- Carries the type, rating and serial number of a plug-in fan module.
- It goes on the module's plug-side wall, a flat PC-ABS face 45.6 wide. Datum: the middle of that face.
- Free height: from 55 below the datum to 29.5 above it, where a raised rib begins. Keep 10 clear at each side edge for snap hooks.
- The module slides into a metal bay. Rims beside the face stand 2.3 proud of it; the label must stay below them.
- Air up to 60 °C blows past for five years, and the corners must not lift.
- It has to be readable with the module in the hand, and applied in one move on the line.
- Quantity: 100,000 a year.

The text needs length more than width, so the label is 63 x 12, set upright with its middle 4 below the datum. Its upper edge then ends at 27.5, which leaves 2 to the rib, and both sides stay well inside the hooks' strips.

PET film 0.1 thick stands 60 °C and doesn't tear when it is peeled from its backing. At that thickness it lies 2.2 below the rims and never meets the bay.

It is self-adhesive and die cut from the roll, the cheapest way to make a flat piece in this number. The corners have a radius of 1.5, because a square corner is where a label starts to lift.

The model, in OpenSCAD:

```openscad
// Label, about the middle of its back, which lies 4 below the datum; y points up, z away from the wall.

$fn = 96;

label_w = 12;
label_l = 63;
label_r = 1.5;
film = 0.1;

linear_extrude(film)
    offset(r = label_r)
        square([label_w - 2 * label_r, label_l - 2 * label_r], center = true);
```
